A deep-sea camera needs its window held on. Take the front end of its housing as zero, forward positive, in mm.

The window is a sapphire disc, 52 x 12, lying against the housing's end. A plastic shim of 44 x 52 x 0.5 goes on its outer face. An O-ring round the housing's nose, 2 thick in a gap of 1.5, seals against the window's back and must be squeezed before the first dive.

The housing has an outside thread M55 x 1 from -1.5 to -8.5 and a shoulder of 56 diameter at -10.5. It is titanium and has no anode. The lens needs a clear opening of at least 40.

At depth, 200 bar pushes the window onto the housing. On deck the camera may be knocked nose first. Five years in the sea, 60 cameras a year.

With no anode on the housing, the ring has to be the housing's own metal. Titanium grade 2, turned complete from bar, avoids a galvanic pair.

The sea presses the window home, so the ring only squeezes the O-ring and guards the glass. A lip 8 thick reaches in over the shim to an opening of 42, flared at its mouth. It stands in front of the sapphire and takes a knock first.

The seat for the window is 52.4, 0.2 clear all round, so the metal never grips the glass. Behind it a relief groove lets the thread run out.

The ring is 60 across and 30 long. Its end stops 1 mm before the housing's shoulder. The thread therefore always pulls on the window and never locks against the shoulder. The wall at the relief is 2.3 mm, enough for the O-ring's preload.

The part in build123d (millimetres):

```python
"""Front ring. Its front face is z = 0, 20.5 ahead of the housing's front end, and z runs backward, toward the housing."""

from build123d import *

FRONT_R, FRONT_L, APERTURE_R, LIP_T, FRONT_THREAD = 30, 30, 21, 8, 55
WINDOW_R = 26


def half_section(points):
    """The face within points (radius, height), to be revolved about z."""
    with BuildSketch(Plane.XZ) as section:
        Polygon(*points, align=None)
    return section.sketch


FRONT_RELIEF = (19.5, 22.5)
FRONT_PROFILE = [(APERTURE_R + 1.5, 0), (FRONT_R - 1.5, 0), (FRONT_R, 1.5), (FRONT_R, FRONT_L - 0.5), (FRONT_R - 0.5, FRONT_L), (FRONT_THREAD / 2, FRONT_L), (FRONT_THREAD / 2, FRONT_RELIEF[1]),
                 (FRONT_THREAD / 2 + 0.2, FRONT_RELIEF[1]), (FRONT_THREAD / 2 + 0.2, FRONT_RELIEF[0]), (WINDOW_R + 0.2, FRONT_RELIEF[0]), (WINDOW_R + 0.2, LIP_T), (APERTURE_R, LIP_T), (APERTURE_R, 1.5)]
points = FRONT_PROFILE

with BuildPart() as piece:
    revolve(half_section(points), Axis.Z)

result = piece.part
```
